The tail of a small drone stands on two of these, and each must also let a lamp shine out. It sits under a rear rotor pod, whose flat underside is z = 0 and reaches 9.6 mm from the rotor axis; the ground is at z = -5. A round, hollow spigot, 13.8 mm in diameter outside, 11.8 mm inside and 1.5 mm deep, hangs from the pod on that axis. A 1.4 mm hole for a screw from above lies at x = -3.9. The lamp's board hangs inside the spigot, from x = -1.7 to 3.7 and 9 mm wide in y. A hard landing puts 4.5 N on each cap, often on grit. Plan on 200,000 a year.

Standing on grit and passing light together point to polycarbonate, which is tough and can be moulded translucent. The piece is a plain cup, 16.4 mm across and 5 mm deep, so its floor is the foot.

The cup's rim bears directly on the pod. That ring has about 48 mm², so a 4.5 N landing presses it with only 0.1 MPa, and the screw carries none of the load. Inside the rim a 14 mm seat slips over the spigot with 0.2 mm of play and centres the cap.

One 3.2 mm boss at x = -3.9 takes a 1.2 mm screw from above. It clears the lamp's board by 0.6 mm. The floor is 1.1 mm thick, and its outer edge is rounded 1.6 mm so that it slides over rough ground. The cup has no undercut and draws straight out of its mould.

The model, in CadQuery:

```python
"""Lamp cap. The rear lamp's cover, on which the tail stands."""

import math
import cadquery as cq

WALL = 1.1
MID_BOSS_D = 3.2
SMALL_PILOT_D = 0.95
REAR = dict(z=5)
LAMP_CAP_R, LAMP_SPIGOT_R = 8.2, 7.0
LAMP_SCREW_X = -3.9


def lean(degrees):
    return math.tan(math.radians(degrees))


def turned(profile, x=0, y=0):
    """A profile (radius, z) turned about an upright axis."""
    return cq.Workplane("XZ", origin=(x, y, 0)).polyline(profile).close().revolve(360, (0, 0, 0), (0, 1, 0))


def boss(x, y, tip, root, deep, outside, pilot):
    """A screw boss with its cored pilot hole and lead-in."""
    way = math.copysign(1, root - tip)
    return turned([(pilot / 2 + 0.2, tip), (outside / 2, tip), (outside / 2 + abs(root - tip) * lean(0.7), root), (0, root),
                   (0, tip + way * deep), (pilot / 2 - 0.03, tip + way * deep), (pilot / 2 + 0.03, tip + way * 0.25)], x, y)


deep, r = REAR["z"], LAMP_SPIGOT_R
cap = turned([(0, -deep), (LAMP_CAP_R - 0.5, -deep), (LAMP_CAP_R, 0), (r + 0.2, 0), (r, -0.2), (r, -1.9), (r - 0.35, WALL - deep),
              (0, WALL - deep)])
cap = cap.faces("<Z").edges().fillet(1.6)
# Screw boss
cap = cap.union(boss(LAMP_SCREW_X, 0, 0, WALL / 2 - deep, 3.4, MID_BOSS_D, SMALL_PILOT_D))

result = cap
```
